Seven cables, 7 to 13 mm thick and tied in a bundle about 36 across, run along the top of a boom and need cover from sparks and knocks. Distances count back from the boom's nose. The terminal box's rear end is at 145; the cables run on beside the box and turn into its side at 80. The trough they come from begins at 1,510, some 150 mm to one side. Between the two, the cables lie on the boom's flat top plate, whose edge is 175 from the boom's centreline. Bends need a radius of about 3.2 cable diameters. The duct moves with the boom and carries no other load. 20 machines a year.

The boom's top plate can serve as the duct's floor, so a plain channel turned upside down is enough. It is folded from 3 mm sheet in S235, as 55 × 55 × 3 is not a usual stock channel, and welded on. A separate cover with screws would add work without adding protection.

Inside it is 49 wide and 52 high. The 36 mm bundle goes through with room to pull in a replacement cable.

The length is 1,180, from 180 to 1,360 behind the nose. That leaves 150 mm at the rear, where the cables swing across from the trough, and 100 mm at the front, from the duct's end to the entry in the terminal box's side. The thickest cable needs a bend of about 42 mm, so both bends lie outside the duct.

The model, in CadQuery:

```python
"""Cable duct, drawn with its open side up (+y); on the boom it is turned over. z runs back from its front end.
duct_from and duct_to count from a point 2,410 behind the boom's nose, negative toward the nose. The folded corners are drawn sharp."""

import cadquery as cq

duct_w, duct_t, duct_from, duct_to = 55, 3, -2230, -1050

w = duct_w
h = duct_w
t = duct_t
length = duct_to - duct_from

result = (
    cq.Workplane("XY")
    .polyline(
        [
            (-w / 2, 0),
            (w / 2, 0),
            (w / 2, h),
            (w / 2 - t, h),
            (w / 2 - t, t),
            (-w / 2 + t, t),
            (-w / 2 + t, h),
            (-w / 2, h),
        ]
    )
    .close()
    .extrude(length)
)
```
